This plate closes one end of a water electrolyser stack and takes all its pipes. Sixteen M12 rods in 13 mm sleeves, at 48 mm pitch round a 192 mm square, clamp it through 25 mm washers. The cells press on the middle 162 mm square with 118 kN, an estimated 180 kN hot.

From the centre, x to the rear, y up:
- Water ports: (-67, 15), (-67, -50). Gas port: (-67, 53). The same three again, turned half round.
- Outside: G3/8 water studs reach 19 mm below 23.8 mm seals; G1/8 gas studs reach 11 mm below 15.9 mm seals.
- Inside: liners of 15.8 mm (water, bore 8) and 11.8 mm (gas, bore 4) enter 8 mm.
- 4 mm dowels, glued 10 mm deep: (-71, 69), (71, -69), (65, 75).
- Front edge: two M12 eye bolts, 20.5 mm shanks, 144 mm apart.

Deionised water at 70 °C; hydrogen at 30 bar, tested at 45. 200 a year.

Hot deionised water and hydrogen touch the bores, so I use bare 316L, ground on both faces and milled. The plate is 220 mm square: the washers reach 108.5 mm from the centre, which leaves 1.5 mm to the edge.

The water ports set the thickness. A 1 mm spot face, 23.5 mm of drilling for the G3/8 stud and the 8 mm liner seat add up to 32.5 mm. At 35 mm, a 2.5 mm shoulder remains between them, pierced only by the 8 mm bore. The drilled hole's floor is milled flat for this: a 140° drill point would leave only 1.2 mm at the bore's edge. Bending is then mild: 0.39 × 180,000 / 35² = 57 MPa with the ports left out, against a yield of 170.

Spot faces of 24.3 and 16.4 mm centre the seals. The rod holes are 14 mm, with 1 mm lead-ins so that the sleeves' ends don't catch. The edge threads are 24 mm deep, so an eye bolt seats on its collar. They lie midway between rod holes, with 11 mm of steel on either side.

The part in CadQuery (millimetres):

```python
"""Ported end plate."""

import math
import cadquery as cq

PLATE = 220
PLATE_R = 3
PORTED_T = 35
EDGE_BREAK = 0.3
MOUNT_D = 12
MOUNT_SPAN = 144
MOUNT_SINK = 13.2
MOUNT_CORE = 10.2
MOUNT_THREAD, MOUNT_DRILL = 24, 30  # depths: a DIN 580 eye bolt seats on its collar before it meets the tap's run-out
DRILL_POINT = 140
RODS_A_SIDE = 5
ROD_STEP = 48
ROD_HOLE = 14  # passes the sleeve
ROD_LEAD_IN = 1  # at both mouths of every rod hole: twice the step at the sleeve's end
DOWEL_X, DOWEL_Y = 71, 69  # the pair, from the stack's axis
KEY_X, KEY_Y = 65, 75  # the third
DOWEL_SEAT_D, DOWEL_SEAT = 4.1, 10  # in the ported plate, with room for epoxy
PORT_X = -67
WATER_PORT_Y = (15, -50)
GAS_PORT_Y = 53
LINER_SEAT = 8  # depth in the end plate
SEAT_LEAD_IN = 0.5
PORT_BEVEL = 0.2  # stays inside the bonded seal's lip
WATER = dict(
    bore=8, liner=16,
    stud=16.662,  # ISO 228
    core=15.25, thread=21, drill=23.5, spot=(24.3, 1),  # the tapped port, and the spot face that centres its seal
)
GAS = dict(
    bore=4, liner=12,
    stud=9.728,  # ISO 228
    core=8.8, thread=12.5, drill=15.5, spot=(16.4, 1.7),  # the tapped port and its spot face
)
ROD_ROW = [(k - (RODS_A_SIDE - 1) / 2) * ROD_STEP for k in range(RODS_A_SIDE)]
RODS = [(x, y) for x in ROD_ROW for y in ROD_ROW if ROD_ROW[-1] in (abs(x), abs(y))]


def both_halves(points):
    return [*points, *[(-x, -y) for x, y in points]]


WATER_PORTS = both_halves([(PORT_X, y) for y in WATER_PORT_Y])
GAS_PORTS = both_halves([(PORT_X, GAS_PORT_Y)])
PORTS = [(WATER, WATER_PORTS), (GAS, GAS_PORTS)]
DOWELS = [*both_halves([(-DOWEL_X, DOWEL_Y)]), (KEY_X, KEY_Y)]


def end_plate(thickness):
    plate = (
        cq.Workplane("XY")
        .box(PLATE, PLATE, thickness, centered=(True, True, False))
        .edges("|Z").fillet(PLATE_R)
        .faces("<Z or >Z").edges().chamfer(EDGE_BREAK)
        .faces(">Z").workplane(origin=(0, 0, 0))
        .pushPoints(RODS).hole(ROD_HOLE)
        .edges(cq.selectors.RadiusNthSelector(-1)).chamfer(ROD_LEAD_IN)
    )
    sink = (MOUNT_SINK - MOUNT_D) / 2
    point = MOUNT_CORE / 2 / math.tan(math.radians(DRILL_POINT / 2))
    mount = (
        cq.Workplane("XY", origin=(-PLATE / 2, 0, thickness / 2))
        .polyline([
            (0, 0),
            (0, MOUNT_SINK / 2),
            (sink, MOUNT_D / 2),
            (MOUNT_THREAD, MOUNT_D / 2),
            (MOUNT_THREAD, MOUNT_CORE / 2),
            (MOUNT_DRILL, MOUNT_CORE / 2),
            (MOUNT_DRILL + point, 0),
        ])
        .close()
        .revolve(360, (0, 0), (1, 0))
    )
    for y in (-MOUNT_SPAN / 2, MOUNT_SPAN / 2):
        plate = plate.cut(mount.translate((0, y, 0)))
    return plate


def port_seat(port):
    """How far a bonded seal's seat lies under the plate's outer face."""
    return port["spot"][1]


def port_hole(port):
    """The space of one port, from the spot face through to the liner's seat."""
    seat = port_seat(port)
    spot, stud, core = port["spot"][0] / 2, port["stud"] / 2, port["core"] / 2
    bore, liner = port["bore"] / 2, port["liner"] / 2
    return (
        cq.Workplane("XZ")
        .polyline([
            (0, 0),
            (spot, 0),
            (spot, seat),
            (stud + PORT_BEVEL, seat),
            (stud, seat + PORT_BEVEL),
            (stud, seat + port["thread"]),
            (core, seat + port["thread"]),
            (core, seat + port["drill"]),
            (bore, seat + port["drill"]),
            (bore, PORTED_T - LINER_SEAT),
            (liner, PORTED_T - LINER_SEAT),
            (liner, PORTED_T - SEAT_LEAD_IN),
            (liner + SEAT_LEAD_IN, PORTED_T),
            (0, PORTED_T),
        ])
        .close()
        .revolve(360, (0, 0), (0, 1))
    )


plate = end_plate(PORTED_T)
for port, places in PORTS:
    hole = port_hole(port)
    for x, y in places:
        plate = plate.cut(hole.translate((x, y, 0)))

result = (
    plate.faces(">Z").workplane(origin=(0, 0, 0))
    .pushPoints(DOWELS)
    .cskHole(DOWEL_SEAT_D, DOWEL_SEAT_D + 2 * EDGE_BREAK, 90, depth=DOWEL_SEAT)
)
```
